- Carries the pull of a small linear actuator up to the slider that sweeps a glider's wings, and stops the slider at both ends.
- Datum: the slider's underside, measured downward.
- Slider: 2.5 mm thick, with a 5 mm hole.
- Fixed frame: from 4 to 8 mm. The part passes through a slot 6 mm wide and 17.4 mm long, and must meet its ends after 12.4 mm of travel.
- Actuator's eye: from 10 to 14 mm, with a 3 mm hole. It must stay free to float up and down a little.
- The actuator gives 20 N, and 45 N at stall.
- Two a year; the actuator comes off downward.

Slot and travel fix the body: 17.4 - 12.4 = 5 mm in diameter. A round post is a lathe job, and brass stands the knocks at the slot's ends.

The upper end, 4.97 mm, is glued into the slider over its full 2.5 mm. An 8 mm flange, 0.5 mm thick, seats against the underside and resists tipping, as the eye pulls 12 mm lower down.

The body ends at 9.5 mm, 0.5 mm above the eye. A 2.95 mm pin goes on to 14.5 mm, 0.5 mm past it, so the eye floats and slides off downward.

At stall the body's root sees 45 N x 12 mm / 12.3 mm³ = 44 MPa. The pin's root sees 45 N x 2.5 mm / 2.5 mm³ = 45 MPa. Both are low for brass; the glued joint carries the same moment and is to be tested.

CAD program (CadQuery, mm):

```python
"""Drive post. It is glued into the slider from below, up to its flange at z = 0; its pin stands in the actuator's eye."""

import cadquery as cq

SLIDER_LAMINATE = 2.5
PIN_PLAY = 0.05
FINE_PLAY = 0.03
PIN_COLLAR = 0.5
PIN_CHAMFER = 0.3
POST_D = 5
POST_FLANGE_D = 8
POST_L = 9.5
POST_PIN_D = 3
POST_PIN_L = 5

result = (
    cq.Workplane("XY")
    .circle((POST_D - FINE_PLAY) / 2)
    .extrude(SLIDER_LAMINATE)
    .faces("<Z")
    .workplane()
    .circle(POST_FLANGE_D / 2)
    .extrude(PIN_COLLAR)
    .faces("<Z")
    .workplane()
    .circle(POST_D / 2)
    .extrude(POST_L - PIN_COLLAR)
    .faces("<Z")
    .workplane()
    .circle((POST_PIN_D - PIN_PLAY) / 2)
    .extrude(POST_PIN_L)
    .faces("<Z or >Z")
    .edges()
    .chamfer(PIN_CHAMFER)
)
```
